The forearm of our robot has a window in its side where the body's cables plug into the forearm's own harness. Design the plate that closes it and holds the connectors.

Datum: centre of the window, which is 130 x 34 mm. Round it is a machined pad of 159 x 61 mm with four M4 threads on 144 x 44 mm, and a 1 mm flat gasket lies between. The plate holds two air unions and two cable sockets, all M16 x 1.5 with 19 mm hexagons, and one M20 x 1.5 socket with a 24 mm hexagon. All are fitted from outside and seal on the plate's face. Moving cables tug at them. The joint must keep out hose water. One per robot, 300 a year.

Five connectors have to stand in one row, because the window is only 34 mm high. The four M16 threads are at 25 mm pitch, from x −53 to 22, and the M20 is at x 51. The hexagons' corners stay at least 3 mm apart, and the outer threads end 4 mm inside the window.

The connectors screw straight into the plate, so no nuts have to be held inside the arm. At 4.76 mm the plate gives each 1.5 mm thread three turns, but it would be too limp with screws only at its corners, 144 mm apart. To squeeze the rubber by 0.2 mm takes about 1 MPa, or 13 N on each millimetre of a long side, and under that load half the plate's width would bow by 5 x 13 x 144⁴ / (384 x 70,000 x 270) = 3.9 mm. The gasket would be loose in the middle of its long sides, and hose water could get in. So each long side has a third screw in its middle, through a 4.5 mm hole at (0, ±23.5), halfway across the rubber. As the plate runs on over the middle screw, the bow over spans of 72 mm is then 13 x 72⁴ / (185 x 70,000 x 270) = 0.1 mm, and the rubber stays squeezed. The forearm's designer is asked for two more blind M4 threads in the pad at these places, 8 mm deep, and the gasket's designer for two more 4.5 mm holes.

The outline is 158 x 60 mm with 8 mm corners, just inside the pad. Aluminium 5052 is light, which counts on a moving arm, and resists water. The plate is laser cut, drilled and tapped in a jig, and painted.

The part in CadQuery (millimetres):

```python
"""Elbow cover."""

import cadquery as cq

SIDE_COVER = (158, 60)
PLATE_T = 4.76

# Threads are plain, at their major diameter.
result = (
    cq.Workplane("XY")
    .box(*SIDE_COVER, PLATE_T, centered=(True, True, False))
    .edges("|Z")
    .fillet(8)
    .faces(">Z")
    .workplane(origin=(0, 0, PLATE_T))
    # side cover screws
    .rect(144, 44, forConstruction=True)
    .vertices()
    .hole(4.5)
    .pushPoints([(0, -23.5), (0, 23.5)])  # the middle two hold the long sides on the gasket
    .hole(4.5)
    # user socket
    .pushPoints([(51, 0)])
    .hole(20)
    # air fittings and J4's sockets
    .pushPoints([(25 * k - 53, 0) for k in range(4)])
    .hole(16)
)
```
